- Back half of a wall-hung 400 V car charger; outdoors, IP65, -20 to +45 °C; 20,000 a year.
- From the centre of its back, x right, y up, z forward: wall at z -8; box within 250 × 250 mm.
- Front cover at z 62: 225 mm square, sides bowed to 420 mm radius, corners 50 mm. Its tongue, 2 × 2.5 mm, 3 mm inside the edge, presses a 3 × 4 mm seal to 3 mm.
- M4 inserts in the cover, each with a 6 × 1.5 mm O-ring: (±98.5, 0), (0, ±98.5), (±83.5, ±83.5), (±55, -95).
- Circuit board at z 12, holes at x ±77, y -44, 8, 60.
- Two M25 glands at x ±33, 30 mm long; 12 mm vent.
- Bracket: 32 × 1.9 mm tongue centred at z -1.1, shoulders at y 66, foot at y -88.7, M4 screw at z 12 into a heat-set insert, 5 mm across and 8 mm long.
- 156 N down (tug and weight), 200 N on front.

Glands on the bottom edge would make the box 225 + 30 = 255 mm tall, over the limit. So the shell has a step, 54 mm deep from the back, with its gland wall 80 mm below centre. The glands end at 110 mm, inside the outline.

Flame-retardant PC-ABS insulates the mains without an earth bond. Injection moulding forms step, bosses and strap in one piece with 3 mm walls; slides draw the gland holes and the strap's slot.

The seal's groove is 5.5 mm deep, which leaves 3 mm under the tongue. The wall folds in round the screws, so their heads stay outside the dry room. A 1.15 mm deep groove squeezes each O-ring by 23%.

The strap's slot narrows from 4.4 to 2.2 mm, so it finds the tongue easily. If its two legs alone carried the load on the bracket's shoulders, they would see 156 N / (2 × 4.2 × 1.9 mm²) = 10 MPa, which is low for PC-ABS.

The part in CadQuery (millimetres):

```python
"""Rear shell."""

from math import radians, sqrt, tan
import cadquery as cq

SIZE = 225
WALL = 3
DRAFT = 2
SIDE_R = 420
CORNER_R = 50
COVE = WALL / 2  # radius of inside corners
SEAM, RIM, RIM_H = 62, 2, 8  # height of the joint, width of its lips, height of the shell's rim
GROOVE_W = 4
GROOVE_D = 5.5
SCREW_SIDE, SCREW_CORNER, CASE_SEAT = 98.5, 83.5, 57.5  # the case screws stand 10 mm inside the seal and are tightened to 0.5 N m
CASE_SCREWS = [(i * d, j * d) for i in (-1, 0, 1) for j in (-1, 0, 1) if i or j for d in [SCREW_CORNER if i and j else SCREW_SIDE]]
CASE_SCREWS += [(-55, -95), (55, -95)]  # two more where the step leaves the rim without a wall
RING_BORE, RING_D, RING_SEAT = 6, 1.5, 1.15  # O-rings round the screws, and the depth of their grooves
INSERT_D = 5
PILOT = 2.4
CABLE_X = 33
LIP_W, LIP_Y = 126, -110  # a lip at the bottom; only its ends show, up to 2.2 mm past the bowed edge
NICHE_Y, GLAND_Z, GLAND_HOLE, VENT_Z = -80, 29, 25.3, 40  # EN 62444 gland hole M25
LOCK_Z, LOCK_L = 12, 9  # boss for the bracket's screw
STRAP_Y, STRAP_L, STRAP_MOUTH, TONGUE_W, STAND_OFF = 66, 14, 4.4, 32, 8
SHEET = 1.9
POWER_Z = 12
POWER_SCREWS = [(x, y) for x in (-77, 77) for y in (-44, 8, 60)]
GLAND_WALL = cq.Location((0, NICHE_Y, GLAND_Z), (1, 0, 0), 91)  # leans by its draft


def post(d, start, end, draft=0.6):
    """A round boss or core pin that is d across at its end and grows toward its start."""
    foot = d / 2 + abs(end - start) * tan(radians(draft))
    return (
        cq.Workplane("XZ")
        .polyline([(0, start), (foot, start), (d / 2, end), (0, end)])
        .close()
        .revolve(360, (0, 0, 0), (0, 1, 0))
    )


def slab(width, y0, y1, start, end, draft=0):
    """A rectangle extruded along z; it shrinks by the draft on its way."""
    length, shrink = abs(y1 - y0), 2 * abs(end - start) * tan(radians(draft))
    return (
        cq.Workplane("XY", origin=(0, (y0 + y1) / 2, start))
        .rect(width, length)
        .workplane(offset=end - start)
        .rect(width - shrink, length - shrink)
        .loft(ruled=True)
    )


def placed(body, places):
    """Copies of the body at each of the places."""
    return cq.Workplane("XY").newObject([body.val().moved(place) for place in places])


def lies_on(body, edge):
    """Whether the edge lies on the body's surface."""
    middle = cq.Vertex.makeVertex(*edge.positionAt(0.5).toTuple())
    return body.Shells()[0].distance(middle) < 0.01


def outline(inset, z):
    """The rounded square with bowed sides."""
    r, centre = SIDE_R - inset, SIDE_R - SIZE / 2
    reach = SIDE_R - CORNER_R
    c = (sqrt(2 * reach * reach - centre * centre) - centre) / 2  # centre of the corner's arc
    a, b = r * (c + centre) / reach - centre, r * c / reach  # where side and corner meet
    side, corner = SIZE / 2 - inset, c + (CORNER_R - inset) / sqrt(2)
    return (
        cq.Workplane("XY", origin=(0, 0, z))
        .moveTo(a, -b)
        .threePointArc((side, 0), (a, b))
        .threePointArc((corner, corner), (b, a))
        .threePointArc((0, side), (-b, a))
        .threePointArc((-corner, corner), (-a, b))
        .threePointArc((-side, 0), (-a, -b))
        .threePointArc((-corner, -corner), (-b, -a))
        .threePointArc((0, -side), (b, -a))
        .threePointArc((corner, -corner), (a, -b))
        .close()
        .val()
    )


def prism(inset, start, end, draft=0):
    """The outline drawn along z; it shrinks by the draft on its way."""
    wires = [outline(inset + abs(z - start) * tan(radians(draft)), z) for z in (start, end)]
    return cq.Workplane(obj=cq.Solid.makeLoft(wires, True))


def outward(x, y):
    """At a case screw, with x square to the wall: the outline runs nearly as x^6 + y^6 = constant."""
    return cq.Plane((x, y, 0), (x ** 5, y ** 5, 0), (0, 0, 1)).location


def bay(width, start, end, draft):
    """A round-ended prism that runs from a case screw out through the wall."""
    shrink = 2 * abs(end - start) * tan(radians(draft))
    return (
        cq.Workplane("XY", origin=(10, 0, start))
        .slot2D(20 + width, width)
        .workplane(offset=end - start)
        .slot2D(20 + width - shrink, width - shrink)
        .loft(ruled=True)
    )


def band(inset, width, start, end, draft=0):
    """A strip that follows the outline."""
    return prism(inset, start, end, draft).cut(prism(inset + width, start, end, -draft))


def tub(inset):
    """The rear shell's drafted body, moved in by inset."""
    body = prism(2 * RIM + GROOVE_W - WALL + inset, SEAM, inset, DRAFT)
    return body.faces("<Z").edges().fillet(6 - inset)


def niche(inset):
    """The step that hides the glands, open at the back and both sides for a spanner."""
    top = SEAM - RIM_H + inset
    step = slab(2 * SIZE, -SIZE, NICHE_Y + inset - (top - GLAND_Z) * tan(radians(1)), top, -1, -1)
    return step.faces(">Z").edges(">Y").fillet(COVE + inset)


def strap_slot(start):
    """Its mouth is flared, so that it finds the bracket's tongue."""
    end, gap = STRAP_Y + STRAP_L + 1, SHEET + 0.3
    return (
        cq.Workplane("YZ")
        .polyline([(start, 0), (start, -STRAP_MOUTH), (STRAP_Y, -STRAP_MOUTH), (STRAP_Y + 6, -gap - 0.1), (end, -gap), (end, 0)])
        .close()
        .extrude(TONGUE_W / 2 + 0.3, both=True)
    )


bays = [outward(x, y) for x, y in CASE_SCREWS]
power_screws = [cq.Location((x, y, 0)) for x, y in POWER_SCREWS]
screw_folds = placed(bay(14.6, SEAM, 0, -1), bays).vals()  # the wall folds in round each screw

inside = tub(WALL)
room = inside
for folds in ([niche(WALL).val()], [fold for fold in screw_folds if fold.Center().y > NICHE_Y]):
    room = room.cut(cq.Workplane("XY").newObject(folds))
    room = (
        room.edges()
        .filter(lambda e: 0 <= e.positionAt(0.5).z <= SEAM - 1)
        .filter(lambda e: lies_on(inside.val(), e) and any(lies_on(fold, e) for fold in folds))
        .fillet(COVE)
    )
room = room.cut(cq.Workplane("XY").newObject([fold for fold in screw_folds if fold.Center().y < NICHE_Y]))
room = room.cut(placed(post(6.5, 0, POWER_Z, 1), power_screws))

outside = tub(0)
shell = outside.union(prism(0, SEAM, SEAM - RIM_H, DRAFT))
shell = (
    shell.edges()
    .filter(lambda e: abs(e.positionAt(0.5).z - (SEAM - RIM_H)) < 0.01 and lies_on(outside.val(), e))
    .fillet(COVE)
)
shell = shell.union(slab(LIP_W, LIP_Y, NICHE_Y, SEAM, SEAM - RIM_H, 1))
shell = shell.cut(room).cut(niche(0))
shell = shell.cut(band(RIM, GROOVE_W, SEAM, SEAM - GROOVE_D, 1))

# For the glands and the vent
for x, z, d in ((-CABLE_X, GLAND_Z, GLAND_HOLE), (CABLE_X, GLAND_Z, GLAND_HOLE), (0, VENT_Z, 4)):
    shell = shell.cut(placed(post(d, 40, -WALL - 0.5, 0), [GLAND_WALL * cq.Location((x, z - GLAND_Z, 0))]))

lock = [GLAND_WALL * cq.Location((0, LOCK_Z - GLAND_Z, 0))]
shell = shell.union(placed(post(10, -1, LOCK_L, 2), lock))
shell = shell.cut(placed(post(INSERT_D, LOCK_L, 0, 0), lock))

# inside the O-ring's groove a land bears on the insert
groove = post(RING_BORE + 2 * RING_D + 0.8, SEAM, SEAM - RING_SEAT, 0).cut(post(RING_BORE, SEAM, SEAM - RING_SEAT, 0))
for tool in (bay(9.2, SEAM - RIM_H, -1, -1), post(8.8, SEAM - RIM_H, CASE_SEAT, 1), post(4.3, SEAM, CASE_SEAT), groove):
    shell = shell.cut(placed(tool, bays))

shell = shell.cut(placed(post(PILOT, POWER_Z, WALL, 0), power_screws))
shell = shell.union(slab(TONGUE_W + 9, STRAP_Y, STRAP_Y + STRAP_L, 0, -STRAP_MOUTH - 1, 0.6))
shell = shell.cut(strap_slot(STRAP_Y - 1))

# ribs that steady it on the wall
shell = shell.union(placed(slab(2, -65, -35, 0, -STAND_OFF, 1), [cq.Location((x, 0, 0)) for x in (-60, 60)]))

result = shell
```
